Four plain bearings per pool robot, 80,000 a year, carry small gear shafts where they pass the chassis wall. They run flooded in pool water, with no grease.

Datum is a plane 150 mm from the robot's middle, outward positive; the wall's outer face lies at about −4.4, and the boss stands out from it. The seat is a 15 mm bore in an ASA boss of 22 mm, with its mouth at −2.0, open through the wall to about −8. The gear's back face runs at −0.7. Two of the shafts are acetal, 12.0 mm and straight, at 65 rpm. The other two are glass-filled nylon at 108 rpm; they measure 12.05 at the gear and taper inward by 0.55 degrees a side. One bush must serve both. At peak torque it sees about 155 N radially, at rated torque about 60 N. The gear may push lightly against it.

Two of the shafts are acetal, and acetal runs badly on itself, so this is polyethylene in a bearing grade, with water as the lubricant. At 155 N the pressure is 155 / (12 × 6) = 2.2 MPa, and 0.8 MPa at rated torque. The glass in the nylon shaft will wear it in time.

The bush is 6 mm long with a 1 mm flange, 19 across. The flange's face comes to −1.0, so the gear has 0.3 mm before it touches, and the gear in turn keeps the bush in.

The outside is 15.09 at the flange and tapers slightly inward: it starts easily and ends as a light press. The bore is 12.3 at the inner end and opens to 12.4 at the flange, following the tapered shaft while still carrying the straight one. Both tapers also serve as draft.

CAD program (CadQuery, mm):

```python
"""Gear bush. z points outward; z = 0 is the underside of the flange, which lies on the seat's mouth at -2.0 from the datum."""

import cadquery as cq
from math import radians, tan

BUSH_L = 6
BUSH_FLANGE = 1
BUSH_WALL = 1.5
JOURNAL_D = 12


def slope(angle):
    return tan(radians(angle))


d = JOURNAL_D
draft = 0.55

r, out, taper = d / 2 + 0.15, d / 2 + BUSH_WALL + 0.045, BUSH_L * slope(draft)

result = (
    cq.Workplane("XZ")
    .polyline([
        (r, -BUSH_L),
        (out - 0.4, -BUSH_L),
        (out - taper, 0.5 - BUSH_L),
        (out, 0),
        (out + 2, 0),
        (out + 2, BUSH_FLANGE),
        (r + 0.4, BUSH_FLANGE),
        (r + 1.1 * taper, BUSH_FLANGE - 0.4),
    ])
    .close()
    .revolve(360, (0, 0, 0), (0, 1, 0))
)
```
